Closing a servo drive's 70 mm wide electronics tray to IP65 without cooling air, this part, 4,000 a year, lands on the tray's joint (height 0; x from the motor's mounting face, y from the centreline) and is held by M4 screws at (45.5, ±19.5), (154, ±28) and (214, ±30). It presses on a rubber gasket 1.5 mm thick, which lies in a rebate of the tray 1.2 mm deep. Through soft pads 2 mm thick, to be squeezed to 1.6, it cools a processor at (79, 0), top at 9.5, and an Ethernet switch at (107, −3), top at 8.9, and at (187, 0) holds down a capacitor that runs from x 172.5 to 197, top at 9.5; the pads are 13, 8 and 13 mm square. Two transformers, each 10 mm along x and 13 mm across, at (126.4, −13.8) and (126.4, 0.4) reach 13.7, and lamps at (95, −13), (95, −8), (95, 13) and (99.5, 13) show through a 23 x 38 mm window centred at (101, 0), with one M3 screw at (97, 5).

A380 die casting gives a thin, conducting roof with pad seats on its inside, and only the joint face is milled.

The roof is 2.5 mm thick and its top lies 16 mm above the joint. Three seats hang down from it, each with a recess 0.9 mm deep that keeps its pad in place during closing. The transformers would touch the ceiling at 13.5 mm, so a 0.8 mm pocket gives them 0.6 mm of air.

Five grooves in a raised panel add some cooling surface. Where one crosses the pocket, 1.2 mm of metal remains.

Under the window are two openings instead of one. The bridge between them carries the threaded boss for its screw and the switch's pad seat. The middle and rear lid screws seat 4.5 mm above the joint, so short screws do.

The model, in FreeCAD:

```python
"""Lid. The joint, height 0 in the brief, lies at z = 85 (SEAM_Z) here; x and y are the brief's."""

import FreeCAD as App
import Part
from FreeCAD import Vector
import math

SIZE = 70
HALF = SIZE / 2
LENGTH = 219
STOCK = 0.5  # on the machined faces of die castings
CAST_R = 0.8  # inside corners of die castings
CLEAR = {3: 3.4, 4: 4.5}
TRAY_X, SEAM_Z, CORNER_R, CASE_DRAFT = 37, 85, 2.5, 1.5
LID_WALL = 4
LID_ROOF = 2.5
BOSS_D = 11
OVERHANG_FLOOR_Z = 80.5
LID_GASKET_T = 1.5
SQUEEZE = 0.2
REBATE_Z = SEAM_Z - LID_GASKET_T * (1 - SQUEEZE)
LID_Z, LID_EDGE_R = 101, 1
NOSE_X, NOSE_DROP, BROW_Y, CHEEK_X, CHEEK_DROP = 84, 2.4, 22, 72, 6
PANEL, PANEL_H = [(94, 21), (102, 27.5), (184, 27.5), (207, 20)], 0.8
GROOVE_X, GROOVE_GAP, GROOVE_W, GROOVE_PITCH, GROOVE_DEPTH = (119.5, 204), (152, 167), 4.4, 8.3, 1.3
FRONT_SCREWS = [(45.5, -19.5), (45.5, 19.5)]
MID_SCREWS = [(154, -28), (154, 28)]
REAR_SCREWS = [(214, -30), (214, 30)]
LID_SCREWS = FRONT_SCREWS + MID_SCREWS + REAR_SCREWS
FRONT_SEAT_Z, SEAT_Z, LID_CBORE_D = 96, 89.5, 8.2
SWELL_D = 13.8  # the bosses of the middle screws show through the lid's sides
NOTCH_X, NOTCH_Y = 209.5, 25.5
WINDOW_X = 101
WINDOW_L = 23
WINDOW_W = 38
WINDOW_RIM, WINDOW_SCREW = 3.4, (97, 5)
WINDOW_BOSS_Z = 95
BOARD_T = 1.6
POWER_Z = REBATE_Z
SPACER_H = 6
CONTROL_Z = POWER_Z + BOARD_T + SPACER_H
PROCESSOR, PROCESSOR_AT = (14, 14, 1.5), (79, 0)
SWITCH, SWITCH_AT = (8, 8, 0.9), (107, -3)
TRANSFORMER, TRANSFORMERS_AT, TRANSFORMER_POCKET = (10, 13, 5.7), [(126.4, -13.8), (126.4, 0.4)], 0.8
CAPACITOR = (24.5, 31.5, 14)
THERMAL_PAD_W, THERMAL_PAD_T, PAD_SQUEEZE, PAD_SEAT_H = 13, 2, 0.4, 0.9  # soft gap filler
CONTROL_TOP = CONTROL_Z + BOARD_T
PADS = [(PROCESSOR_AT, THERMAL_PAD_W, CONTROL_TOP + PROCESSOR[2]), (SWITCH_AT, SWITCH[0], CONTROL_TOP + SWITCH[2]), ((187, 0), THERMAL_PAD_W, OVERHANG_FLOOR_Z + CAPACITOR[2])]


def both_sides(points):
    """A closed outline from its half on +y, listed from front to rear."""
    return [(x, -y, *r) for x, y, *r in points] + points[::-1]


def outline(points, z, inset=0.0):
    """A wire at height z from corners (x, y[, radius]), listed anticlockwise, with all sides moved in by inset."""
    path = []
    for before, corner, after in zip(points[-1:] + points, points, points[1:] + points[:1]):
        p, radius = complex(*corner[:2]), corner[2] if len(corner) > 2 else 0
        a, b = p - complex(*before[:2]), complex(*after[:2]) - p
        a, b = a / abs(a), b / abs(b)
        bend = math.atan2((b / a).imag, (b / a).real)
        p += inset * 1j * (a + b) / (1 + math.cos(bend))
        if radius:
            radius -= inset if bend > 0 else -inset
        reach = radius * math.tan(abs(bend) / 2)
        to_centre = 1j * math.copysign(radius, bend)
        middle = p - a * reach + a * to_centre - to_centre * (a + b) / abs(a + b)
        path.append([Vector(q.real, q.imag, z) for q in (p - a * reach, middle, p + b * reach)])
    edges = []
    for (start, middle, end), following in zip(path, path[1:] + path[:1]):
        if start.distanceToPoint(end) > 1e-6:
            edges.append(Part.Arc(start, middle, end).toShape())
        if end.distanceToPoint(following[0]) > 1e-6:
            edges.append(Part.LineSegment(end, following[0]).toShape())
    return Part.Wire(edges)


def prism(points, z, height, taper=0.0):
    """An outline extruded from z by height, narrowing by taper degrees."""
    if not taper:
        return Part.Face(outline(points, z)).extrude(Vector(0, 0, height))
    inset = abs(height) * math.tan(math.radians(taper))
    return Part.makeLoft([outline(points, z), outline(points, z + height, inset)], True, True)


def oblong(x0, x1, half, r=0):
    return both_sides([(x0, half, r), (x1, half, r)])


def slot(x0, x1, y, z, inset=0.0):
    """The wire of a cooling groove at height z."""
    r = GROOVE_W / 2 - inset
    x0, x1 = x0 + GROOVE_W / 2, x1 - GROOVE_W / 2
    a, b, c, d = Vector(x0, y - r, z), Vector(x1, y - r, z), Vector(x1, y + r, z), Vector(x0, y + r, z)
    return Part.Wire([
        Part.LineSegment(a, b).toShape(),
        Part.Arc(b, Vector(x1 + r, y, z), c).toShape(),
        Part.LineSegment(c, d).toShape(),
        Part.Arc(d, Vector(x0 - r, y, z), a).toShape(),
    ])


def cones(points, r0, z0, r1, z1):
    """Upright cones, of radius r0 at z0 and r1 at z1."""
    return [Part.makeCone(r0, r1, z1 - z0, Vector(x, y, z0)) for x, y in points]


def room_outline(wall, boss):
    """The inside of tray, lid or gasket: it keeps wall from the outside, and boss from the middle of each lid screw."""
    (front_x, front_y), (mid_x, mid_y), (rear_x, rear_y) = FRONT_SCREWS[1], MID_SCREWS[1], REAR_SCREWS[1]
    side, end, r = HALF - wall, LENGTH - wall, boss - 0.6
    return both_sides([(TRAY_X + wall, front_y - boss, 1.5), (front_x + boss, front_y - boss, r), (front_x + boss, front_y + boss, r), (TRAY_X + wall, front_y + boss, 1.5), (TRAY_X + wall, side, 2),
                       (mid_x - boss, side, 1.5), (mid_x - boss, mid_y - boss, r), (mid_x + boss, mid_y - boss, r), (mid_x + boss, side, 1.5),
                       (rear_x - boss - 2, side, 1.5), (rear_x - boss - 2, rear_y - boss - 2, r), (end, rear_y - boss - 2, 1.5)])


def rim_edges(body):
    """Where the walls of a body meet its top."""
    walls, tops = [], []
    middle = body.BoundBox.Center.z
    for f in body.Faces:
        u0, u1, v0, v1 = f.ParameterRange
        rise = abs(f.normalAt((u0 + u1) / 2, (v0 + v1) / 2).z)
        if rise < 0.1:
            walls += f.Edges
        elif rise > 0.5 and f.CenterOfMass.z > middle:
            tops += f.Edges
    return [e for e in tops if any(e.isSame(w) for w in walls)]


def nose(top, drop, end, rise=0.0):
    """What lies above a nose that falls by drop from end to the lid's front. With rise, it runs out through the top instead of blending in."""
    front, y = TRAY_X - 2, -HALF - 2
    low = top - drop * ((end - front) / (end - TRAY_X)) ** 2
    run, fall = end - front, top + rise - low
    radius = (run ** 2 + fall ** 2) / (2 * fall)
    angle = math.asin(run / radius) / 2
    start, foot = Vector(end, y, top + rise), Vector(front, y, low)
    middle = Vector(end - radius * math.sin(angle), y, top + rise - radius * (1 - math.cos(angle)))
    arc = Part.Arc(start, middle, foot).toShape()
    rest = Part.makePolygon([foot, Vector(front, y, top + 5), Vector(end, y, top + 5), start])
    return Part.Face(Part.Wire([arc] + rest.Edges)).extrude(Vector(0, -2 * y, 0))


def cheeks(top, y):
    """The two lower bands beside the brow of the nose."""
    brow = [(-y - 2, top - 8), (y + 2, top - 8), (y - 1.2, top + 6), (1.2 - y, top + 6), (-y - 2, top - 8)]
    brow = Part.Face(Part.makePolygon([Vector(0, py, pz) for py, pz in brow])).extrude(Vector(LENGTH, 0, 0))
    return nose(top, CHEEK_DROP, CHEEK_X + 6, 0.1).cut(brow)


def window_outline(inset=0.0, r=2):
    return oblong(WINDOW_X - WINDOW_L / 2 + inset, WINDOW_X + WINDOW_L / 2 - inset, WINDOW_W / 2 - inset, r)


def pad_outline(pad, play=0.0, r=1):
    (x, y), width, _ = pad
    return [(px, py + y, r) for px, py, r in oblong(x - width / 2 - play, x + width / 2 + play, width / 2 + play, r)]


def window_openings():
    """Two openings under the window. The bridge between them takes its screw and the switch's pad."""
    (x0, y0, _), (x1, _, _), (_, y1, _), _ = window_outline(WINDOW_RIM)
    (_, y), ((pad_x, pad_y, _), *_) = WINDOW_SCREW, pad_outline(PADS[1], 2.6)
    return [[(x0, y0, 1), (x1, y0, 1), (x1, pad_y, 1), (pad_x, pad_y, 3), (pad_x, y - 4, 1), (x0, y - 4, 1)], [(x0, y + 4, 1), (x1, y + 4, 1), (x1, y1, 1), (x0, y1, 1)]]


bottom, ceiling = SEAM_Z - STOCK, LID_Z - LID_ROOF
part = prism(oblong(TRAY_X, LENGTH, HALF, CORNER_R), bottom, LID_Z - bottom, CASE_DRAFT)
part = part.cut(nose(LID_Z, NOSE_DROP, NOSE_X))
part = part.cut(cheeks(LID_Z, BROW_Y))
part = part.makeFillet(LID_EDGE_R, rim_edges(part))
lower = cones(MID_SCREWS, SWELL_D / 2, SEAM_Z + 1, SWELL_D / 2 - 0.13, LID_Z - LID_EDGE_R)
upper = cones(MID_SCREWS, SWELL_D / 2 - 0.13, LID_Z - LID_EDGE_R, SWELL_D / 2 - 1.1, LID_Z - 0.2)
for low_cone, high_cone in zip(lower, upper):
    part = part.fuse(low_cone.fuse(high_cone))

# raised panel with five cooling grooves, the middle three broken by a flat
part = part.fuse(prism(both_sides(PANEL), LID_Z, PANEL_H, 65)).removeSplitter()
part = part.cut(prism(window_outline(-1), LID_Z, PANEL_H, -20))
groove_top = LID_Z + PANEL_H
for k in range(-2, 3):
    for x0, x1 in [GROOVE_X] if abs(k) == 2 else [(GROOVE_X[0], GROOVE_GAP[0]), (GROOVE_GAP[1], GROOVE_X[1])]:
        y = k * GROOVE_PITCH
        inset = GROOVE_DEPTH * math.tan(math.radians(40))
        part = part.cut(Part.makeLoft([slot(x0, x1, y, groove_top), slot(x0, x1, y, groove_top - GROOVE_DEPTH, inset)], True, True))
for cone in cones(MID_SCREWS, 6, LID_Z, 7.2, LID_Z + 1):
    part = part.cut(cone)
part = part.removeSplitter()

# inside
room = prism(room_outline(LID_WALL, BOSS_D / 2), bottom, ceiling - bottom, 2.5)
room = room.cut(nose(ceiling, NOSE_DROP, NOSE_X))
room = room.makeFillet(CAST_R, rim_edges(room))
room = room.cut(cheeks(ceiling, BROW_Y - LID_ROOF))
part = part.cut(room)
for pad in PADS:
    rim = pad[2] + THERMAL_PAD_T - PAD_SQUEEZE - PAD_SEAT_H
    part = part.fuse(prism(pad_outline(pad, 2.4, 2.5), ceiling + 0.5, rim - ceiling - 0.5, 8))
    part = part.cut(prism(pad_outline(pad, 0.25), rim, PAD_SEAT_H, 8))
(x, low), (_, high) = TRANSFORMERS_AT
pocket = oblong(x - TRANSFORMER[0] / 2 - 1, x + TRANSFORMER[0] / 2 + 1, (high - low + TRANSFORMER[1]) / 2 + 1, 2)
part = part.cut(prism([(px, py + (low + high) / 2, r) for px, py, r in pocket], ceiling, TRANSFORMER_POCKET, 30))
for opening in window_openings():
    part = part.cut(prism(opening, ceiling, LID_ROOF))
boss_h = ceiling + 0.5 - WINDOW_BOSS_Z
part = part.fuse(cones([WINDOW_SCREW], 3.5 - boss_h * math.tan(math.radians(3)), WINDOW_BOSS_Z, 3.5, ceiling + 0.5)[0])
part = part.removeSplitter()

# seats of the six screws
for points, seat in ((FRONT_SCREWS, FRONT_SEAT_Z), (MID_SCREWS, SEAT_Z)):
    for cone in cones(points, LID_CBORE_D / 2 - 0.2, seat, LID_CBORE_D / 2 + 0.3, LID_Z + 1):
        part = part.cut(cone)
notch = [(NOTCH_X + 0.4, SIZE), (NOTCH_X + 0.4, NOTCH_Y + 0.4, 4), (LENGTH + 9, NOTCH_Y + 0.4), (LENGTH + 9, SIZE)]
notch = prism(notch, SEAT_Z, LID_Z - SEAT_Z, -2)
part = part.cut(notch).cut(notch.mirror(Vector(0, 0, 0), Vector(0, 1, 0)))

part = part.cut(Part.makeBox(2 * LENGTH, 2 * SIZE, 1, Vector(0, -SIZE, SEAM_Z - 1)))
for d, points in ((CLEAR[4], LID_SCREWS), (3, [WINDOW_SCREW])):
    for x, y in points:
        part = part.cut(Part.makeCylinder(d / 2, LID_Z - SEAM_Z, Vector(x, y, SEAM_Z)))

result = part.removeSplitter()
Part.show(result)
```
